Under the nose of a small buggy a loose 12 mm steel ball serves as the third wheel, and this piece holds it. Taking the underside of the circuit board as datum, the ball's centre lies 9.9 mm below and the floor 15.9 mm below. M2 screws go up into nuts in the board, 10.5 mm ahead of and behind the ball. The ball must roll any way on gritty floors under up to 17 N, take knocks from ahead and behind, and stay in when the buggy is lifted, yet go in by hand. Sensors hang 16 mm to each side. We need 2,000 a year.

Acetal slides well on steel and bends far enough for a snap, so one moulding is both bearing and retainer. The ball runs on a seat 3 mm across, dished to a 6.2 mm radius against the ball's 6 mm, so that its 17 N spread over more than a point.

Stiff walls ahead of and behind the ball take the knocks. Two separate fingers at the sides, 4.5 mm wide, keep it in. Each has a barb that reaches 0.45 mm inside the ball's radius, with a lead-in below it. As the ball passes, a finger 2.5 mm thick at the root and 10.3 mm long strains by 1.5 x 2.5 x 0.45/10.3² = 1.6 %, which acetal takes.

The barbs would be undercuts, so a window through the flange lies inside each finger and a blade of the core forms the barb from there. The mould then needs no slides.

The flange is 2.4 mm thick with two screw lugs. The mouth ends 2.3 mm above the floor.

The part in build123d (millimetres):

```python
"""Castor cup. Hangs from z = 0. The ball runs on a dished seat; two stiff walls take its knocks, and two fingers between them keep it in."""

import math
from build123d import *

DOWN = (Align.CENTER, Align.CENTER, Align.MAX)
BOARD = 1.6  # thickness of the circuit board, FR4
DRAFT = 1
M2_CLEAR = 2.2
MOTOR_H = 10
WHEEL_D = 45
AXLE = WHEEL_D / 2
TOP = AXLE - MOTOR_H / 2
UNDER = TOP - BOARD
CASTOR_SCREWS = 21
BALL_D = 12
BALL_PLAY = 0.2
CUP_WALL = (2.1, 1.4)  # at the root and at the mouth
CUP_FLANGE = 2.4
CUP_FLANGE_D = 19.5
CUP_ROOT = 0.5  # fillet at the wall and the seat
CUP_LUG_W = 7
CUP_SEAT_D = 3
CUP_FINGER_W = 4.5
CUP_FINGER = (2.8, 1.9)  # its back, from the ball's room, at the root and at the mouth
CUP_BARB = 0.45
CUP_LEAD = 0.9
CUP_SLIT = 1.8
CUP_WINDOW = 1.2  # inside each barb
CUP_MIDDLE = BALL_D / 2 - UNDER
CUP_ROOM = BALL_D / 2 + BALL_PLAY
CUP_THROAT = BALL_D / 2 - CUP_BARB
CUP_LIP = CUP_MIDDLE - math.sqrt(CUP_ROOM ** 2 - CUP_THROAT ** 2)


def cup_windows():
    """The room inside each finger, open through the flange so that its barb can be moulded."""
    inner = CUP_THROAT - CUP_WINDOW
    with BuildPart(mode=Mode.PRIVATE) as windows:
        with BuildSketch(Plane.YZ):
            Polygon((CUP_ROOM + 0.1, CUP_LIP + 1.5), (CUP_ROOM + 0.3, 0), (inner - 0.4, 0), (inner, CUP_LIP), (CUP_THROAT, CUP_LIP), align=None)
            mirror(about=Plane.YZ)
        extrude(amount=CUP_FINGER_W, both=True)
        with BuildSketch():
            Rectangle(CUP_FINGER_W + CUP_SLIT / 2, CUP_FLANGE_D)
        extrude(amount=-UNDER, taper=DRAFT, mode=Mode.INTERSECT)
    return windows.part


windows = cup_windows()
mouth, seat = CUP_LIP - CUP_LEAD, CUP_SEAT_D / 2
with BuildPart() as cup:
    with BuildSketch():
        SlotCenterToCenter(CASTOR_SCREWS, CUP_LUG_W)
        Circle(CUP_FLANGE_D / 2)
        with GridLocations(CASTOR_SCREWS, 0, 2, 1):
            Circle(M2_CLEAR / 2, mode=Mode.SUBTRACT)
    extrude(amount=-CUP_FLANGE)
    with Locations((0, 0, -CUP_FLANGE)):
        Cone(seat - 0.1, seat, CUP_FLANGE, align=DOWN)
    with Locations((0, 0, CUP_MIDDLE - BALL_PLAY)):
        Sphere(CUP_ROOM, mode=Mode.SUBTRACT)
    with BuildSketch(Plane.XZ):
        Polygon((CUP_ROOM - 0.15, -CUP_FLANGE), (CUP_ROOM + 0.08, mouth), (CUP_ROOM + CUP_WALL[1], mouth), (CUP_ROOM + CUP_WALL[0], -CUP_FLANGE), align=None)
    revolve(axis=Axis.Z)
    roots = cup.edges().filter_by(GeomType.CIRCLE).filter_by_position(Axis.Z, -CUP_FLANGE - 0.01, 0.01 - CUP_FLANGE)
    fillet([edge for edge in roots if abs(edge.radius - seat) < 0.01 or abs(edge.radius - CUP_ROOM + 0.15) < 0.01], CUP_ROOT)
    with BuildSketch(Plane.YZ):  # fingers and their barbs, with a lead-in
        Polygon((CUP_THROAT, CUP_MIDDLE), (CUP_THROAT, CUP_LIP), (CUP_THROAT + CUP_BARB / 2, mouth), (CUP_ROOM + CUP_FINGER[1], mouth),
                (CUP_ROOM + CUP_FINGER[0], -CUP_FLANGE), (CUP_ROOM + 0.4, -CUP_FLANGE), (CUP_ROOM + 0.4, CUP_MIDDLE), align=None)
        mirror(about=Plane.YZ)
    extrude(amount=(CUP_FINGER_W + CUP_SLIT) / 2, both=True)
    with BuildSketch(Plane.XY.offset(mouth)):
        with GridLocations(CUP_FINGER_W + CUP_SLIT, 2 * CUP_ROOM + 1, 2, 2):
            Rectangle(CUP_SLIT, CUP_ROOM + 1)
    extrude(amount=-mouth - CUP_FLANGE, taper=DRAFT, mode=Mode.SUBTRACT)
    add(windows, mode=Mode.SUBTRACT)

result = cup.part
```
